- The wheel shaft of a small robot's left drive needs its outer bearing here, and the gear case needs closing against dust.
- Datum: X rearward from the wheel axis, Y up from the floor, Z outward from the robot's middle; mm.
- Case: rim at Z 57.2, wall 1.5. Corners of its room, with radii: (-12.4,52.4)R12, (-12.4,33.5)R6, (-6.6,27.7)R4, (-6.6,10.4)R2, (23.6,10.4)R9, (37.9,24.7)R10, (37.9,33.9)R10, (19.4,52.4)R12. Screws 2.2: (-10.3,27.7), (30.5,45), (34.4,17.5).
- Gear pins, 2 thick, tips at Z 58.4: (18.71,19.72), (26.91,29.15), (16.04,38.60). Gears end at Z 46.4, 50.5, 56.1.
- Shaft: (0,40), 5.92 thick, 8 mm collar to Z 57.0. Bush 6 × 8 × 6 ends at Z 67.6; 72 N radially.
- Body wall: Z 64 to 66, round seat 11.6. Wheel from Z 68.2.
- Motor pinion: (7.96,19.72), ends at Z 49.6; must not creep off.
- Yearly need: 10,000.

A 1.5 mm acetal plate closes the case, and a nose on it carries the bush. The nose is 11.3 mm across at its end and lies in the body's seat. That seat lies round the bush, so once 0.1 mm of play is taken up, the 72 N pass straight into the body's wall.

The bush presses into a drafted pocket with six crush ribs. Acetal bears this lasting strain, as well as oil and grease.

Three pins must enter unseen, one after another, when the lid goes on, so each hole starts with a funnel 0.4 mm wider all round and ends at 2.06 mm. The bosses round them reach to 0.2 mm from the gears and limit their end play.

A rib 1.1 mm deep fits inside the case's rim with 0.12 mm of play and places the lid. A thin post stops 0.5 mm short of the motor's pinion and keeps it on its shaft.

CAD program (build123d, mm):

```python
"""Left gear lid."""

import functools
import math
from build123d import *

AXLE_Z = 40
TEETH = ((10, 33), (10, 40), (11, 37), (14, 32))  # pinion and wheel of each stage: 101.5 to 1
MODULES = (0.5, 0.5, 0.6, 0.7)
STAGE_WAYS = (180, -131, -41, -5)  # from each stage's wheel to its pinion
PLANES = ((41, 43), (43.6, 46.1), (46.7, 50.2), (50.8, 55.8))  # faces of each stage's wheel
CASE_WALL = 1.5
CASE_OUT = 57.2
CASE = ((-12.4, 52.4), (-12.4, 33.5), (-6.6, 27.7), (-6.6, 10.4), (23.6, 10.4), (37.9, 24.7), (37.9, 33.9), (19.4, 52.4))
CASE_CORNERS = (12, 6, 4, 2, 9, 10, 10, 12)
CASE_SCREWS = ((-10.3, 27.7), (30.5, 45), (34.4, 17.5))
PIN, PIN_L, PIN_FROM, PIN_BOSS, LEAD_IN = 2, 20, 38.4, 4.3, 0.4
PIN_PLAY = 0.06
END_PLAY = 0.2
COLLAR = 8
SHAFT_D = 6
NOSE_D = 11.4
NOSE_END = 67.6
OUTER_BUSH = (SHAFT_D, 8, 6)
CRUSH, CRUSH_RIB = 0.008, 0.8  # share of a bush's diameter by which its ribs are tight; their width
DISC_Z = 49.1


def tan(angle):
    return math.tan(math.radians(angle))


def cos(angle):
    return math.cos(math.radians(angle))


def polar(radius, angle, centre=(0, 0)):
    return centre[0] + radius * cos(angle), centre[1] + radius * cos(angle - 90)


UP = (Align.CENTER, Align.CENTER, Align.MIN)
DOWN = (Align.CENTER, Align.CENTER, Align.MAX)


def boss(diameter, height, draft=0.6):
    """A round post that stands on z = 0 and has this diameter at its free end; with a negative height it hangs."""
    with BuildPart() as part:
        radii = diameter / 2 + abs(height) * tan(draft), diameter / 2
        Cone(*(radii if height > 0 else radii[::-1]), abs(height), align=UP if height > 0 else DOWN)
    return part.part


def shaft_places():
    """Motor, three gear pins and output shaft, each with the angle at which its teeth mesh."""
    places = [(0, AXLE_Z)]
    for teeth, module, way in zip(TEETH[::-1], MODULES[::-1], STAGE_WAYS[::-1]):
        places.insert(0, polar(module * sum(teeth) / 2, way, places[0]))
    angles = [0]
    for (pinion, wheel), way in zip(TEETH, STAGE_WAYS):
        angles.append(way + 180 / wheel + (way + 180 - angles[-1]) * pinion / wheel)
    return places, angles


SHAFTS, MESH = shaft_places()


def cluster_span(stage):
    """From the free face of a cluster gear's wheel to the end of its pinion."""
    return PLANES[stage][0], PLANES[stage + 1][1] + 0.3


def case_plan(grow):
    """The outline of the gear case's room at the lid, or that much outside it."""
    with BuildSketch() as outline:
        Polygon(*CASE, align=None)
        for corner, radius in zip(CASE, CASE_CORNERS):
            fillet(outline.vertices().sort_by_distance(corner)[0], radius)
        if grow:
            offset(amount=grow)
    return outline.sketch


def bush_seat(bush):
    """The pocket for a pressed bush: drafted, with six narrow, straight ribs that grip and a lead-in. Its mouth lies on z = 0."""
    _, outside, length = bush
    with BuildPart() as seat:
        add(boss(outside + 0.2, -length, 1))
        with PolarLocations(outside / 2, 6):
            Box(1, CRUSH_RIB, length, align=DOWN, mode=Mode.SUBTRACT)
        Cylinder(outside * (1 - CRUSH) / 2, length, align=DOWN)
        Cone(outside / 2 - 0.2, outside / 2 + 0.4, 0.6, align=DOWN)
    return seat.part


@functools.cache
def make_left_gear_lid():
    top, (motor, *pins, output) = CASE_OUT + CASE_WALL, SHAFTS
    with BuildPart() as lid:
        with BuildSketch(Plane.XY.offset(CASE_OUT)):
            add(case_plan(CASE_WALL))
            with Locations(*CASE_SCREWS):
                Circle(2.5)
        extrude(amount=CASE_WALL)
        extrude(Pos(0, 0, CASE_OUT) * (case_plan(-0.12) - case_plan(-1.1)), 1.1, dir=(0, 0, -1))  # pilot
        with Locations((*output, CASE_OUT)):
            Cylinder(COLLAR / 2 + 0.4, 1.1, align=DOWN, mode=Mode.SUBTRACT)
        with Locations(*CASE_SCREWS):
            Cylinder(1.2, top, align=UP, mode=Mode.SUBTRACT)
        # the gear pins slip into their seats through funnels
        seat = (PIN + PIN_PLAY) / 2
        for stage, place in enumerate(pins):
            end = cluster_span(stage)[1] + END_PLAY
            mouth = seat + (CASE_OUT - end) * tan(0.6)
            with Locations((*place, CASE_OUT)):
                add(boss(PIN_BOSS, end - CASE_OUT, 1))
            with Locations((*place, top)):
                add(boss(PIN_BOSS, 1.8))
            with BuildSketch(Plane((*place, 0), x_dir=(1, 0, 0), z_dir=(0, -1, 0))):
                Polygon((0, end), (mouth + LEAD_IN, end), (mouth, end + LEAD_IN), (seat, CASE_OUT), (seat, PIN_FROM + PIN_L + 0.6), (0, PIN_FROM + PIN_L + 0.6), align=None)
            revolve(axis=Axis((*place, 0), (0, 0, 1)), mode=Mode.SUBTRACT)
        with Locations((*motor, CASE_OUT)):
            add(boss(2.4, DISC_Z + 1 - CASE_OUT, 1))  # keeps the pinion on the motor's shaft
        # the nose carries the output shaft's outer bearing
        with Locations((*output, top)):
            add(boss(NOSE_D - 0.06, NOSE_END - top, 1))
        with Locations((*output, CASE_OUT)):
            Cone(SHAFT_D / 2 + 0.5, SHAFT_D / 2 + 0.35, NOSE_END - CASE_OUT, align=UP, mode=Mode.SUBTRACT)
        with Locations((*output, NOSE_END)):
            add(bush_seat(OUTER_BUSH), mode=Mode.SUBTRACT)
    return lid.part


result = make_left_gear_lid()
```
